A robot's camera head sits on a tube, and the bare tube shows between the head and the next cover. This part closes that stretch and leads the eye from one shape to the other. Distances are toward the head, from the joint with the next cover.

- Tube: 50 mm outside, with an M2.5 thread in its underside at 25 mm.
- Next cover: a rounded oval 62 mm wide and 66 mm high at the joint.
- Head: a smooth egg. At the tube's level it is an ellipse 275 mm wide and 208 mm deep, centred at 174 mm, and it is widest 73 mm lower.
- The gaps at both ends should be even and below 1 mm.
- It carries no load but may be knocked by hands.
- It is white and visible, and is used near 0 °C.
- Four are needed each year.

A short, curved shell at four a year suits printing, and PETG is tough enough for knocks in the cold. The wall is 2.4 mm.

The section grows from the neighbour's 62 by 66 mm oval to a 90 mm round at the head. There the collar is cut by the head's own surface, moved out by 0.5 mm, so the gap follows the egg all round. At the other end it stops 0.15 mm short of the joint.

Inside, two ribs 14 mm wide run along the top and bottom and bear on the tube. Their bore is 50.6 mm and sits 0.3 mm high, so the lower rib touches while the upper one has play for sliding on. One M2.5 screw from below holds the collar, with its head sunk in the rib behind a 6 mm hole.

It prints standing on its narrow end. The walls then lean outward gently and need no support, and the curved end lies on top. Paint covers the layers.

The part in build123d (millimetres):

```python
"""Head collar. The tube lies along y at x = z = 0, with z up; the joint with the next cover is at y = 55, and the head is toward -y.
The egg alone is first drawn from the floor, which is UPPER_Z below the tube's axis."""

import math
from functools import cache
from itertools import pairwise
from typing import NamedTuple
from build123d import *

X, Y, Z = Vector(1, 0, 0), Vector(0, 1, 0), Vector(0, 0, 1)
DOWNWARD = (Align.CENTER, Align.CENTER, Align.MAX)


def at(point, way=Z, across=None):
    """A place: z along way, x along across."""
    return Plane(origin=point, z_dir=way, x_dir=across or (Y if abs(way.X) > 0.9 else X)).location


def polar(r, degrees):
    return r * math.cos(math.radians(degrees)), r * math.sin(math.radians(degrees))


class Row(NamedTuple):
    """Screws of one size. grip: what they clamp; way: the side they come from; seats: where their heads bear."""

    size: float
    length: int
    grip: float
    way: Vector
    seats: list
    head: str = "Cap"

    def moved(self, place):
        frame = Plane(place)
        return self._replace(way=frame.from_local_coords(self.way) - frame.origin, seats=[frame.from_local_coords(Vector(s)) for s in self.seats])

    def on(self, side):
        return self._replace(way=Vector(side * self.way.X, self.way.Y, self.way.Z), seats=[(side * x, y, z) for x, y, z in self.seats])


CLEARANCE = {2.5: 2.9, 3: 3.4, 4: 4.5, 5: 5.5, 6: 6.6, 8: 9}  # ISO 273 medium
HEADS = {  # the standard, and for each size: across the head, its height, the key
    "Cap": ("ISO4762", {2.5: (4.5, 2.5, 2), 3: (5.5, 3, 2.5), 4: (7, 4, 3), 5: (8.5, 5, 4), 6: (10, 6, 5), 8: (13, 8, 6)}),
    "Button": ("ISO7380", {3: (5.7, 1.65, 2), 4: (7.6, 2.2, 2.5), 5: (9.5, 2.75, 3), 6: (10.5, 3.3, 4)}),
    "Sunk": ("ISO10642", {4: (8.96, 2.48, 2.5)}),
    "Set": ("ISO4026", {4: (4, 0, 2)}),
}
BASE_Z = 543
LINK_OFFSET = 47.5
UPPER_Z = BASE_Z + 2 * LINK_OFFSET
TUBE_D = 50
WALL, SEAM = 2.4, 0.3  # printed covers; their lengths suit the printer
UPPER_ROWS = [(-40, 45, 45), (-14, 45, 45), (12, 35, 36), (55, 31, 33), (305, 35, 34), (430, 50, 35), (553, 63, 36), (745, 66, 37)]
UPPER_SEAMS = (55, 305, 553)
UPPER_SLEEVE_SCREWS = [30, *(y for a, b in pairwise(UPPER_SEAMS) for y in (a + 35, b - 35))]
SLEEVE_SEAT = TUBE_D / 2 + 3.5
HEAD_Y, HEAD_TOP, HEAD_WIDEST, HEAD_HALF_W, HEAD_HALF_D = -119, 828, 565, 141, 106


def bore(d, depth, seats, way=Z, start=0, mode=Mode.SUBTRACT):
    """Round holes that go in against way, from start below each seat."""
    with Locations([at(Vector(s) - way * start, way) for s in seats]):
        Cylinder(d / 2, depth, align=DOWNWARD, mode=mode)


def countersink(d, across, seats, way=Z):
    with Locations([at(s, way) for s in seats]):
        Cone(d / 2, across / 2, (across - d) / 2, align=DOWNWARD, mode=Mode.SUBTRACT)


def clear(*rows):
    for row in rows:
        bore(CLEARANCE[row.size], row.grip, row.seats, row.way)
        if row.head == "Sunk":
            countersink(CLEARANCE[row.size], HEADS["Sunk"][1][row.size][0] + 0.04, row.seats, row.way)


def block(x0, y0, z0, x1, y1, z1, mode=Mode.ADD):
    with Locations((x0, y0, z0)):
        Box(x1 - x0, y1 - y0, z1 - z0, align=Align.MIN, mode=mode)


def row_at(rows, s):
    """The sizes at s on a smooth curve through rows, which never overshoots them."""
    rates = [[(v - u) / (b[0] - a[0]) for u, v in zip(a, b)] for a, b in pairwise(rows)]
    slopes = [rates[0], *([2 * p * q / (p + q) if p * q > 0 else 0 for p, q in zip(a, b)] for a, b in pairwise(rates)), rates[-1]]
    k = max(j for j in range(len(rows) - 1) if j == 0 or s >= rows[j][0])
    h = rows[k + 1][0] - rows[k][0]
    t = (s - rows[k][0]) / h
    return [(1 + 2 * t) * (1 - t) ** 2 * a + t * (1 - t) ** 2 * h * p + t * t * (3 - 2 * t) * b + t * t * (t - 1) * h * q for a, b, p, q in zip(rows[k], rows[k + 1], slopes[k], slopes[k + 1])]


def oval(degrees, fullness):
    """A point of the unit oval: fullness 2 is a circle, 6 nearly a square."""
    c, s = polar(1, degrees)
    return polar((abs(c) ** fullness + abs(s) ** fullness) ** (-1 / fullness), degrees)


def lofted(rings, wall, closed):
    """A smooth solid through rings of points, each square to y; with wall, the room inside it."""
    wires = []
    for k, points in enumerate(rings):
        before, after, moved = rings[max(k - 1, 0)], rings[min(k + 1, len(rings) - 1)], []
        for i, p in enumerate(points):
            along = points[(i + 1) % len(points)] - points[i - 1] if closed else points[min(i + 1, len(points) - 1)] - points[max(i - 1, 0)]
            inward, step = Vector(-along.Z, 0, along.X).normalized(), after[i] - before[i]
            moved.append(p + inward * wall * math.hypot(1, step.dot(inward) / step.Y))
        curve = Edge.make_spline(moved, periodic=closed, parameters=list(range(len(moved) + closed)))
        wires.append(Wire([curve] if closed else [curve, Edge.make_line(moved[-1], moved[0])]))
    return Solid.make_loft(wires)


def link_body(rows, y0, y1, wall=0.0):
    """A neck link's skin from y0 to y1, about its tube; with wall, the room inside, open at both ends."""
    y0, y1, rings = y0 - bool(wall), y1 + bool(wall), []
    for k in range(8):
        y, half_w, half_h = row_at(rows, y0 + (y1 - y0) * k / 7)
        fullness = row_at([(-40, 2), (55, 2.6), (305, 3), (553, 4.5), (745, 4.5)], y)[1] if rows is UPPER_ROWS else 4.5
        rings.append([Vector(half_w * u, y, half_h * v) for u, v in (oval(7.5 + 15 * step, fullness) for step in range(24))])
    return lofted(rings, wall, closed=True)


def sleeve_screws(stations):
    return Row(2.5, 6, SLEEVE_SEAT - TUBE_D / 2, -Z, [(0, y, -SLEEVE_SEAT) for y in stations])


def sleeve(rows, y0, y1, stations):
    """A closed length of cover that rides on the tube by two ribs."""
    screws = sleeve_screws([y for y in stations if y0 < y < y1])
    with BuildPart() as ribs:
        block(-7, y0 - 5, -70, 7, y1 + 5, 70)
        bore(TUBE_D + 0.6, y1 - y0 + 10, [(0, y1 + 5, 0.3)], Y)
    with BuildPart() as cover:
        add(link_body(rows, y0 + SEAM / 2, y1 - SEAM / 2))
        add(link_body(rows, y0, y1, WALL).cut(ribs.part), mode=Mode.SUBTRACT)
        clear(screws._replace(grip=screws.grip + 1))
        bore(6, 30, screws.seats, -screws.way)
    return cover.part


@cache
def egg(wall):
    """The head, uncut; with wall, the room inside it."""
    height, rings = HEAD_TOP - HEAD_WIDEST - wall, []
    for degrees in (-14, -7, 0, 7, 14, 22, 30, 38, 46, 54, 62, 70, 77, 83, 87):
        t = math.sin(math.radians(degrees))
        half_w, half_d = ((half - wall) * (1 - abs(t) ** n) ** (1 / n) for half, n in ((HEAD_HALF_W, 2.3), (HEAD_HALF_D, 2.5)))
        rings.append(Wire([Edge.make_ellipse(half_w, half_d, Plane((0, HEAD_Y, HEAD_WIDEST + height * t), x_dir=X, z_dir=Z))]))
    return Solid.make_loft(rings)


with BuildPart() as collar:
    add(sleeve(UPPER_ROWS, -28, UPPER_SEAMS[0], UPPER_SLEEVE_SCREWS))
    add(Pos(0, 0, -UPPER_Z) * egg(-0.5), mode=Mode.SUBTRACT)

result = collar.part
```
